This part carries the two calf frames of a knee exerciser on its driven carriage, and all positions here are from its own axis and middle. The carriage offers a flat pad 87.8 mm wide, 8 mm below the axis, with M6 threads 33 mm either side of the middle; at 93 mm the part passes slots that leave 12 mm above and below the axis, and at 131 mm each frame turns on 12 mm bushes that measure 27 mm over their 20 mm flanges and need 0.4 mm of play at each end. M8 nuts with 16 mm washers, tightened to 8 N m, keep the frames on, each frame pushes or pulls with up to 385 N across the axis, and 1,500 a year are needed for indoor use.

The nuts settle the alloy. At 8 N m an M8 thread pulls about 8/(0.2 x 0.008) = 5 kN, or 166 MPa in the 6.2 mm thread relief, with twist on top. 7075-T6 takes that with a wide margin.

The part is turned from 20 mm bar, both ends alike. Each journal is 11.96 mm in diameter and 27.8 mm long, so the nut tightens on the journal's end and the bushes keep their play. A short 8 mm pilot centres the washer.

A milled flat, 2 mm deep and 88 mm long, straddles the pad with 0.1 mm at each end and so centres the axle. The M6 heads sit in 11 mm counterbores. Bending is worst there when the frames pull upward: 385 N x 98 mm/277 mm³ = 136 MPa.

CAD program (CadQuery, mm):

```python
"""Axle, along z about its middle; y is up."""

import cadquery as cq

SIDES = (-1, 1)  # the axle's two ends
INNER = 25
CLEAR = {3: 3.4, 4: 4.5, 5: 5.5, 6: 6.6}  # clearance holes
RAIL_Y = 131
SCREW_Z = 43
CAR_TOP = 18
AXLE_Z, AXLE_D, AXLE_SCREW_Y, AXLE_FLAT = 69, 20, 33, 44
BUSH_FLANGE = 1
END_PLAY = 0.4
AXLE_PIVOT = 12


def turned(*profile):
    """A round piece about z from its half section (radius, z)."""
    return cq.Workplane("XZ").polyline(profile).close().revolve(360, (0, 0, 0), (0, 1, 0))


AXLE_SHOULDER = RAIL_Y - INNER / 2 - BUSH_FLANGE - END_PLAY
AXLE_NUT_Y, AXLE_END = 2 * RAIL_Y - AXLE_SHOULDER, 157.5
AXLE_SEAT, AXLE_SPOT, AXLE_SPOT_D = AXLE_Z - SCREW_Z - CAR_TOP, 5, 11  # its flat and its counterbores' floors, from the axis
AXLE_JOURNAL, AXLE_RELIEF_D, AXLE_RELIEF_W = AXLE_PIVOT - 0.04, 6.2, 2
AXLE_PILOT = AXLE_NUT_Y + 1.2  # a plain 8 mm pilot centres the washer on the journal's shoulder; the M8 nuts are tightened to 8 N m
AXLE_PROFILE = [(3.2, AXLE_END), (4, AXLE_END - 0.8), (4, AXLE_PILOT + AXLE_RELIEF_W), (AXLE_RELIEF_D / 2, AXLE_PILOT + AXLE_RELIEF_W), (AXLE_RELIEF_D / 2, AXLE_PILOT), (4, AXLE_PILOT), (4, AXLE_NUT_Y),
                (AXLE_JOURNAL / 2 - 0.3, AXLE_NUT_Y), (AXLE_JOURNAL / 2, AXLE_NUT_Y - 0.3), (AXLE_JOURNAL / 2, AXLE_SHOULDER), (AXLE_D / 2 - 0.5, AXLE_SHOULDER), (AXLE_D / 2, AXLE_SHOULDER - 0.5)]

axle = turned((0, AXLE_END), *AXLE_PROFILE, *[(r, -z) for r, z in AXLE_PROFILE[::-1]], (0, -AXLE_END))
axle = axle.cut(
    cq.Workplane("XY", origin=(0, -AXLE_SEAT - AXLE_D, 0))
    .box(AXLE_D, AXLE_D, 2 * AXLE_FLAT, centered=(True, False, True))
)  # sits across the carriage's top
axle = (
    axle.copyWorkplane(cq.Workplane("ZX", origin=(0, AXLE_D / 2, 0)))
    .pushPoints([(s * AXLE_SCREW_Y, 0) for s in SIDES])
    .cboreHole(CLEAR[6], AXLE_SPOT_D, AXLE_D / 2 - AXLE_SPOT)
)

result = axle
```
